This part hangs a plastic gearmotor from the side rail of a small rover, 20 a year. Take the axle's height as y = 0 and the rail's inner face as z = 0, with z toward the wheel. The rail spans y = 11.5 to 31.5, with a 6.2 mm slot at y = 21.5, 1.8 mm deep at its lips and 6.1 mm deep at its floor. It takes M5 nuts 10 mm long, threaded from 0.3 to 5.3 mm deep. The gearbox is 22.5 mm high and centred on the axle, and its inner face stands at z = 1.2. Two 3.1 mm through holes lie at y = ±8.75, 20.3 mm behind the axle. The wheel pushes up with 46 N at z = 36. At least 15 mm must stay free above the floor, which is at y = −32.5.

The wheel load acts well outboard, so bending of the plate governs. The stem is 20 mm wide and 4.6 mm thick. With 46 N on a 38 mm lever to its middle it sees 25 MPa, and the 20.3 mm offset from the axle adds 3 MPa. PETG stands that if the load runs along the layers, so the part is printed solid on its back.

The head widens to 44 mm for two M5 screws 28 mm apart. A tongue 5.6 mm wide lies in the slot between their nuts and keeps the bracket level.

A 1.2 mm pad fills the gap to the gearbox. Below it a ledge stands 3 mm proud and locates the gearbox with 0.2 mm of play, so the two M3 screws aren't the only location. The lowest edge is at y = −14.45, 18 mm above the floor.

The model, in CadQuery:

```python
"""Motor bracket. Hangs from the rail's inner slot. y is up from the axle, z toward the wheel; x = 0 is the line of the gearbox's holes, 20.3 mm behind the axle."""

import cadquery as cq

M3_CLEAR = 3.4
M5_CLEAR = 5.5
PROFILE = 20
SLOT_LIP = 1.8
NUT_L = 10
TONGUE_W = 5.6  # printed tongue that lies in a slot
CLEARANCE = 24
RAIL_UNDER = CLEARANCE + PROFILE
RAIL_Z = RAIL_UNDER + PROFILE / 2
FLANGE = 4.6  # under an M5 x 10 screw, which then fills its slot nut and stays off the slot's floor
WHEEL_D = 65
AXLE_Z = WHEEL_D / 2
GEARBOX_H = 22.5
GEARBOX_W = 18.8
MOUNT_PITCH = 17.5
BRACKET_PITCH, BRACKET_STEM_W, BRACKET_HEAD_H, BRACKET_LEDGE = 28, 20, 16, 3
BRACKET_PAD = PROFILE - GEARBOX_W


def both(half):
    return (-half, half)


slot_y, seat_y = RAIL_Z - AXLE_Z, -GEARBOX_H / 2 - 0.2

stem = cq.Workplane("XY", origin=(0, seat_y - BRACKET_LEDGE, -FLANGE)).box(
    BRACKET_STEM_W, slot_y - seat_y, FLANGE, centered=(True, False, False)
)
plate = (
    cq.Workplane("XY", origin=(0, slot_y, -FLANGE))
    .box(BRACKET_PITCH + BRACKET_HEAD_H, BRACKET_HEAD_H, FLANGE, centered=(True, True, False))
    .union(stem)
    .edges("|Z and (not <Y)")
    .fillet(3)
)
pad = cq.Workplane("XY", origin=(0, seat_y, 0)).box(
    BRACKET_STEM_W, GEARBOX_H, BRACKET_PAD, centered=(True, False, False)
)

# a ledge that locates the gearbox, and a tongue that locates the bracket in the slot
ledge = cq.Workplane("XY", origin=(0, seat_y - BRACKET_LEDGE, 0)).box(
    BRACKET_STEM_W, BRACKET_LEDGE, BRACKET_PAD + BRACKET_LEDGE, centered=(True, False, False)
)
tongue = (
    cq.Workplane("XY", origin=(0, slot_y, 0))
    .box(BRACKET_PITCH - NUT_L - 2, TONGUE_W, SLOT_LIP - 0.2, centered=(True, True, False))
    .faces(">Z")
    .edges()
    .chamfer(0.4)
)

bracket = (
    plate.union(pad)
    .union(ledge)
    .union(tongue)
    .copyWorkplane(cq.Workplane("XY", origin=(0, 0, BRACKET_PAD)))
    .pushPoints([(x, slot_y) for x in both(BRACKET_PITCH / 2)])
    .hole(M5_CLEAR)
    .copyWorkplane(cq.Workplane("XY", origin=(0, 0, BRACKET_PAD)))
    .pushPoints([(0, y) for y in both(MOUNT_PITCH / 2)])
    .hole(M3_CLEAR)
)

result = bracket
```
